- Guides the steel plunger of a breaker's fast magnet and separates it from the coil.
- Lengths run rearward from the front face of the magnet's yoke.
- Plunger: 8 mm across and 21 mm long. At rest it reaches from 21 to 42 mm; it shoots forward 7 mm within milliseconds.
- Fixed core: knurled, 8.28 mm across, pressed in from 2 to 14 mm. It must stay fast.
- Yoke: the front leg's inner face is at 2 mm. The rear leg, from 36 to 38 mm, has a 9.5 mm hole.
- Coil: 9.56 mm bore, enamelled wire, 2.1 W in normal service and much hotter for a moment in a short circuit.
- A stop in the case stands just behind 42 mm.
- The part must neither lead flux past the plunger's gap nor slow the build-up of the field.
- 300,000 a year.

The magnet sets the material. A steel sleeve would carry flux round the 7 mm gap, and a brass one would be a closed turn that holds back a fast-rising field. G10, glass cloth in epoxy, is neither magnetic nor conducting, and it doesn't melt when the coil gets hot.

It comes as tube, so the only work is to saw it to length. The outside is 9.4 mm, which passes the yoke's 9.5 mm hole and the coil. The bore is 8.2 mm and leaves the plunger 0.1 mm all round. That makes a 0.6 mm wall, and a thin one helps, since the flux has to cross it at the rear leg.

The length is 40 mm, from the front leg's inner face to the plunger's rear end at rest. The plunger is thus guided over its whole 21 mm from the start. The core's knurl bites into the same plain bore, so no step or pin is needed.

The part in FreeCAD (millimetres):

```python
"""Release sleeve."""

import FreeCAD as App
import Part
from FreeCAD import Vector

# Release magnet
thick = 2
d = 8
sleeve = 9.4
end = 42
SLEEVE_PLAY = 0.2

outside = Part.makeCylinder(sleeve / 2, end - thick, Vector(0, 0, -end))
bore = Part.makeCylinder((d + SLEEVE_PLAY) / 2, end, Vector(0, 0, -end))

result = outside.cut(bore)
Part.show(result)
```
